A swinging arm holds the screen and keyboard of a workshop machine, and this part is the bearing at its pivot. The arm is a horizontal mild steel tube, 60 mm high and 40 wide with 3 mm walls; the vertical pivot axis crosses it at mid-height, which is the datum. Two fixed lugs have their inner faces 33.5 mm above and below the datum, a nylon washer 24 mm across and 2.5 thick lies against each, and an M12 bolt runs through everything, its 12 mm shank plain down to 28.5 mm below the datum and threaded from there. The arm is turned by hand through 85°, indoors among dust, and tilts the pivot with up to 200 N m when someone leans on the keyboard; ten are needed a year.

The tilting moment asks for a long, close bearing on the bolt, fixed firmly in a thin-walled tube. I turn a plain bush from S235 bar, which welds to the tube.

Its length is what lugs and washers leave: 67 - 2 x 2.5 = 62 mm. It stands 1 mm proud of the tube above and below, so the washers run on the bush and not on the tube. A fillet weld rises higher than that 1 mm, so it is dressed flush with the bush's end faces, or the washers would ride on it.

The bore is 12.1 mm, which leaves 0.1 on a full 12 mm shank. A stock bolt's may measure as little as 11.73, which leaves 0.37 and lets the arm droop by about 6 mm per metre of reach; its own weight keeps that play to one side. It is reamed after welding, because the heat draws it in. The bolt's thread reaches 2.5 mm into the lower end, so I count on 59.5 mm. With the pressure spread in a triangle towards both ends, the peak is 6 x 200,000 / (12 x 59.5²) = 28 N/mm², which is modest for slow turning by hand.

The outside is 24.9 mm and slides into a 25 mm drilled hole. That leaves a 6.4 mm wall, and end faces almost as wide as the washers. Chamfers of 0.5 mm on both outer edges lead it into the tube.

CAD program (FreeCAD, mm):

```python
"""Console bush. z = 0 is its lower end, 31 mm below the tube's mid-height."""

import FreeCAD as App
import Part
from FreeCAD import Vector

LEAD_IN = 0.5
BUSH = (24.9, 62)
BUSH_BORE = 12.1


def make_console_bush():
    r, bore = BUSH[0] / 2, BUSH_BORE / 2
    piece = Part.makeCylinder(r, BUSH[1], Vector(0, 0, 0))
    rims = [e for e in piece.Edges if isinstance(e.Curve, Part.Circle)]
    piece = piece.makeChamfer(LEAD_IN, rims)
    return piece.cut(Part.makeCylinder(bore, BUSH[1] + 2, Vector(0, 0, -1)))


result = make_console_bush()
Part.show(result)
```
